The nose of an unmanned helicopter holds batteries, electronics and the fuel tank, and needs a cover. Sizes are from the middle plane, forward of the mast line, and up from the ground.

- Three rubber mounts, 12 mm across with M4 sockets. Two face outward, their ends 115 mm to each side, 242 forward, 642 up. One faces down: on the middle plane, 655 forward, 468 up.
- To cover from above: electronics 92 mm to each side, 345 to 440 forward, up to 545; batteries with their straps 60 mm to each side, 440 to 578 forward, up to 518; fuel tank 97 mm to each side, 104 to 314 forward, up to 630.
- The fuel cap, 48 mm across, 184 forward, up to 730, must stay within reach.
- Comes off forward.
- Warm air must get out.
- Rotor wash up to 200 Pa. Rain, sun, fuel splashes.
- 20 a year.

At 20 a year the tool must be cheap, and the shape is a large, thin, closed nose. Rotational moulding suits it: the mould sees no pressure. HDPE stands fuel and rain. Sun makes it brittle, so the powder must be a UV-stabilised grade.

The whole body is moulded hollow with a 3 mm wall, then a router opens it. The rear and lower edge is cut away so that the cover slides off forward. A hole in the crown, 100 mm across, leaves the fuel cap free; as the cover slides off, the crown behind the hole passes more than 20 mm above the cap. Two eye-shaped side windows and an opening in the belly are cut too, and the flanks carry moulded scoops.

At each mount the skin is shaped to a flat seat, so the screw clamps squarely on the rubber although the surface around it is curved. The load is small: 200 Pa on less than 0.2 m² is under 40 N, shared by three M4 screws in 4.5 mm holes.

The top has no vents. The batteries lie 440 to 578 forward, and vents straight over them would let rain fall on the packs. The crown rises to the rear, so warm air gets out over the fuel cap and at the open rear.

The hole leaves 26 mm round the cap for the fingers. A slot open to the rear would bare a third of the fuel tank's top, 136 of its 210 mm at about 100 mm wide. The hole bares less than a fifth, 79 of 407 cm², and the cap fills part of that. The side edges stay below 690 up as far back as 100 forward, where the cover still reaches more than 100 mm to each side; edges that rise sooner would bare the tank's rear corners.

CAD program (FreeCAD, mm):

```python
"""Canopy. x = 0 is the middle plane, y = 0 the mast line and z = 0 the ground; the nose points to -y."""

import math
import FreeCAD as App
import Part
from FreeCAD import Vector

GEAR_Z = 520
SUMP_TOP = -34
SUMP_T = 6
FRAME_X = 100
FRAME_T = 3
TRAY_Z = GEAR_Z + SUMP_TOP - SUMP_T
CANOPY = [(-752, 508, 7, (12, 502), (16, 494), 485), (-722, 541, 13, (23, 520), (35, 495), 472), (-670, 592, 19, (34, 550), (54, 500), 466),
          (-600, 642, 27, (47, 582), (75, 513), 464), (-520, 679, 35, (60, 612), (97, 532), 463), (-425, 710, 44, (76, 643), (117, 558), 463),
          (-330, 730, 54, (92, 665), (131, 584), 465), (-235, 746, 62, (104, 681), (137, 600), 468), (-135, 762, 64, (102, 694), (135, 606), 470),
          (-45, 775, 58, (92, 702), (128, 610), 470)]
CANOPY_WALL, SCOOP_AT, SCOOP_SIZE = 3, (112, -503, 517), (60, 26)
CANOPY_EDGE = [(-57, 800), (-57, 763), (-84, 745, 20), (-97, 680, 20), (-212, 655, 20), (-232, 621, 3), (-426, 570, 7), (-430, 486, 25), (-480, 455), (-480, 430), (0, 430), (0, 800)]  # stays low until it is behind the fuel tank
CAP_Y, CAP_HOLE = -184, 100  # the fuel cap, and the hole that leaves room for fingers round it
EYE = [(-492, 540, 3.2), (-600, 528, 60), (-716, 496, 3.2), (-600, 490, 60), (-535, 496, 8)]
BELLY = [(30, -630, 20), (56, -570, 30), (90, -440, 8), (90, -400)]  # half outline of the opening below
CHIN_Y, CANOPY_POST, POST_L = -655, (-242, 642), 12
X, Y, Z = Vector(1, 0, 0), Vector(0, 1, 0), Vector(0, 0, 1)
XY = App.Placement()
YZ = App.Placement(Vector(), App.Rotation(Vector(1, 1, 1), 120))

SIDES = (-1, 1)
CANOPY_POSTS = [(Vector(s * (FRAME_X + FRAME_T), *CANOPY_POST), X * s) for s in SIDES] + [(Vector(0, CHIN_Y, TRAY_Z), -Z)]


def rounded(corners):
    """A face through corners (u, v) or (u, v, radius)."""
    spots, runs = [Vector(c[0], c[1], 0) for c in corners], []
    for k, (c, p) in enumerate(zip(corners, spots)):
        r = c[2] if len(c) > 2 else 0
        if r:
            a, b = (spots[k - 1] - p).normalize(), (spots[(k + 1) % len(spots)] - p).normalize()
            half = a.getAngle(b) / 2
            reach = r / math.tan(half)
            runs.append([p + a * reach, p + (a + b).normalize() * (r / math.sin(half) - r), p + b * reach])
        else:
            runs.append([p])
    edges = []
    for a, b in zip(runs[-1:] + runs[:-1], runs):
        if (a[-1] - b[0]).Length > 1e-6:
            edges.append(Part.LineSegment(a[-1], b[0]).toShape())
        if len(b) > 1:
            edges.append(Part.Arc(*b).toShape())
    return Part.Face(Part.Wire(edges))


def both_sides(half):
    return half + [(-c[0], *c[1:]) for c in half[::-1]]


def prism(outline, start, end, plane=XY):
    """Extrudes corners, from start to end along the plane's normal."""
    solid = rounded(outline).translated(Z * start).extrude(Z * (end - start))
    return solid.transformed(plane.toMatrix())


def turned(profile, at, along, out):
    """Revolves corners (diameter, z) about the axis along, through at; the profile is drawn towards out."""
    corners = [at + along * z + out * (d / 2) for d, z in profile]
    return Part.Face(Part.makePolygon(corners + corners[:1])).revolve(at, along, 360)


def skin(grid, inset=0):
    """A smooth solid through rings of points that lie across y; inset moves its surface inward by that much."""
    wires = []
    for i, row in enumerate(grid):
        middle, points = sum(row, Vector()) / len(row), []
        for k, p in enumerate(row):
            along = (grid[min(i + 1, len(grid) - 1)][k] - p, p - grid[max(i - 1, 0)][k])
            around = (row[(k + 1) % len(row)] - p).normalize() + (p - row[k - 1]).normalize()
            normal = sum((v.normalize() for v in along if v.Length), Vector()).cross(around).normalize()
            normal = normal if normal.dot(p - middle) > 0 else -normal
            if i in (0, len(grid) - 1):
                out, flat = Y * (1 if i else -1), Vector(normal.x, 0, normal.z)
                normal = out + flat * ((1 - normal.dot(out)) / flat.dot(flat))
            points.append(p - normal * inset)
        ring = Part.BSplineCurve()
        ring.interpolate(Points=points, PeriodicFlag=True, Parameters=[float(k) for k in range(len(row) + 1)])
        wires.append(Part.Wire([ring.toShape()]))
    return Part.makeLoft(wires, True, False, False, 8)


def canopy_body(inset):
    grid = []
    for y, top, hood, flank, wide, low in CANOPY:
        high = top - low
        half = [(0.42 * wide[0], low + 0.009 * high), (0.8 * wide[0], low + 0.04 * high), (0.96 * wide[0], low + 0.42 * (wide[1] - low)), wide, (0.3 * flank[0] + 0.7 * wide[0], (flank[1] + wide[1]) / 2), flank,
                (0.6 * hood + 0.4 * flank[0], 0.7 * top + 0.3 * flank[1]), (0.85 * hood, top - 0.018 * high)]
        grid.append([Vector(x, y, z) for x, z in [(0, low), *half, (0, top), *[(-u, v) for u, v in half[::-1]]]])
    body = skin(grid, inset)

    length, width = SCOOP_SIZE[0] + inset, SCOOP_SIZE[1] + inset
    arc = Part.Ellipse(Y * length, X * width, Vector()).toShape(0, math.pi)
    scoop = Part.Face(Part.Wire([arc, Part.LineSegment(Y * -length, Y * length).toShape()]))
    for s in SIDES:
        hollow = scoop.revolve(Vector(), Y, 360)
        place = App.Placement(Vector(s * SCOOP_AT[0], SCOOP_AT[1], SCOOP_AT[2]), App.Rotation(Z, -13 * s + 90 - 90 * s))
        body = body.cut(hollow.transformed(place.toMatrix()))

    end = POST_L + CANOPY_WALL - inset
    for at, along in CANOPY_POSTS[:2]:
        body = body.cut(turned([(0, 0), (12 + inset, 0), (20 + inset, 4), (50 + inset, 34), (0, 34)], at + along * end, along, Z))
    at, along = CANOPY_POSTS[2]
    return body.fuse(turned([(0, 0), (17 - inset, 0), (27 - inset, -5), (0, -5)], at + along * end, along, Y))


canopy = canopy_body(0).cut(canopy_body(CANOPY_WALL))
for outline in (CANOPY_EDGE, EYE):
    canopy = canopy.cut(prism(outline, -200, 200, YZ))
canopy = canopy.cut(prism(both_sides(BELLY), 440, 479))
canopy = canopy.cut(Part.makeCylinder(CAP_HOLE / 2, 210, Vector(0, CAP_Y, 800), -Z))  # the only opening in the top, so that no rain falls on the batteries
for at, along in CANOPY_POSTS:
    canopy = canopy.cut(Part.makeCylinder(4.5 / 2, CANOPY_WALL, at + along * POST_L, along))

result = canopy
Part.show(result)
```
